In a toy robot's shoulder, a worm on the motor's shaft drives a 30-tooth acetal wheel of module 0.5, and has to hold the arm up when the current is off. The knurled steel shaft is 2 mm thick and stands 10 mm out of the motor's face, whose nose takes up the first 1.7 mm; the wheel's axis crosses 10.6 mm from the shaft's, 8.5 mm ahead of the face. It runs greased at about 9,500 rpm for a second or so at a time, with up to 3 N along the shaft when the arm is forced; at two per robot, 200,000 are needed a year.

Holding without current asks for a shallow thread. One start on a 6 mm pitch diameter gives a lead angle of 4.8°, which locks with any friction above 0.083. Two starts would need twice that, and grease might not leave it.

Nylon runs well against acetal, and it stretches over a knurled shaft without cracking as readily as acetal would. The bore is 1.96 mm, so the press fit is 0.04 mm, with 1.5 mm of wall left under the thread.

The worm is 9.5 mm long and starts 2.2 mm from the motor's face, clear of its nose. That puts 7.8 mm of it on the shaft, and full thread where the wheel meets it. Both ends are chamfered, so that no thin thread end breaks off.

Its mould has two halves that part along the axis. A side core forms the bore. The 20° flanks release over most of each turn, but not beside the parting, where the thread's advance outruns their slope: on a plain helix, each flank would catch there twice a turn, by up to 0.035 mm. So these flanks run straight along the pull for the first 1.4 mm from the parting. That thins the thread by the same 0.035 mm, which moves the arm by less than 0.02°. Toward the end of the 1.4 mm such a flank climbs up to twice as steeply as the thread, so a greased worm that stops there may slip back. It goes no further than the parting, where the flank is level: 27° of the worm at most, which lowers the arm by less than 0.06°.

CAD program (build123d, mm):

```python
"""Worm. X = 0 is its end toward the motor, 2.2 mm ahead of the motor's face. One right-handed start along X; at X = 0 the middle of its groove lies on +Y. Its mould parts at Y = 0."""

import math
from build123d import *

MODULE = 0.5
WORM_D = 6
WORM_LENGTH = 9.5
WORM_CHAMFER = 0.8
PINION_BORE = 1.96


def sin(degrees):
    return math.sin(math.radians(degrees))


def cos(degrees):
    return math.cos(math.radians(degrees))


def tan(degrees):
    return math.tan(math.radians(degrees))


def post(at, d, z0, z1, draft=0):
    """A round post or pin along Z, d across at z0, narrowing by its draft toward z1."""
    plane = Plane((*at, z0), x_dir=(cos(37), sin(37), 0), z_dir=(0, 0, z1 - z0))
    if not draft:
        return Solid.make_cylinder(d / 2, abs(z1 - z0), plane)
    return Solid.make_cone(d / 2, d / 2 - abs(z1 - z0) * tan(draft), abs(z1 - z0), plane)


def revolved(*points):
    with BuildPart() as part:
        with BuildSketch(Plane.XZ):
            Polygon(*points, align=None)
        revolve(axis=Axis.Z)
    return part.part


lead, tip, root = math.pi * MODULE, WORM_D / 2 + 0.9 * MODULE, WORM_D / 2 - 1.05 * MODULE
half = lambda r: lead / 4 + 0.005 + (r - WORM_D / 2) * tan(20)
groove = lambda floor: Face(Wire.make_polygon([(floor, 0, -half(floor)), (tip + 0.1, 0, -half(tip + 0.1)), (tip + 0.1, 0, half(tip + 0.1)), (floor, 0, half(floor))]))
turn = Solid.sweep(groove(root), Edge.make_helix(lead, lead, WORM_D / 2), is_frenet=True)
# The groove's section at the parting, drawn along the pull, straightens the flanks that would catch there; it dips 0.02 under the round root
slot = (Pos(0, WORM_D / 2, 0) * Solid.extrude(groove(2), (0, -WORM_D, 0))).cut(post((0, 0), 2 * root - 0.04, -1, 1)).solid()
with BuildPart() as part:
    add(Plane.YZ * revolved((0, 0), (root + 0.1, 0), (tip, WORM_CHAMFER), (tip, WORM_LENGTH - WORM_CHAMFER), (root + 0.1, WORM_LENGTH), (0, WORM_LENGTH)))
    for k in range(-1, math.ceil(WORM_LENGTH / lead) + 1):
        add(Plane.YZ * (Pos(0, 0, k * lead) * turn), mode=Mode.SUBTRACT, clean=False)
        for part_turn in (0.25, 0.75):  # where the groove crosses the parting
            add(Plane.YZ * (Pos(0, 0, (k + part_turn) * lead) * Rot(0, 0, 360 * part_turn) * slot), mode=Mode.SUBTRACT, clean=False)
    add(Plane.YZ * post((0, 0), PINION_BORE, -1, WORM_LENGTH + 1), mode=Mode.SUBTRACT, clean=False)

result = part.part
```
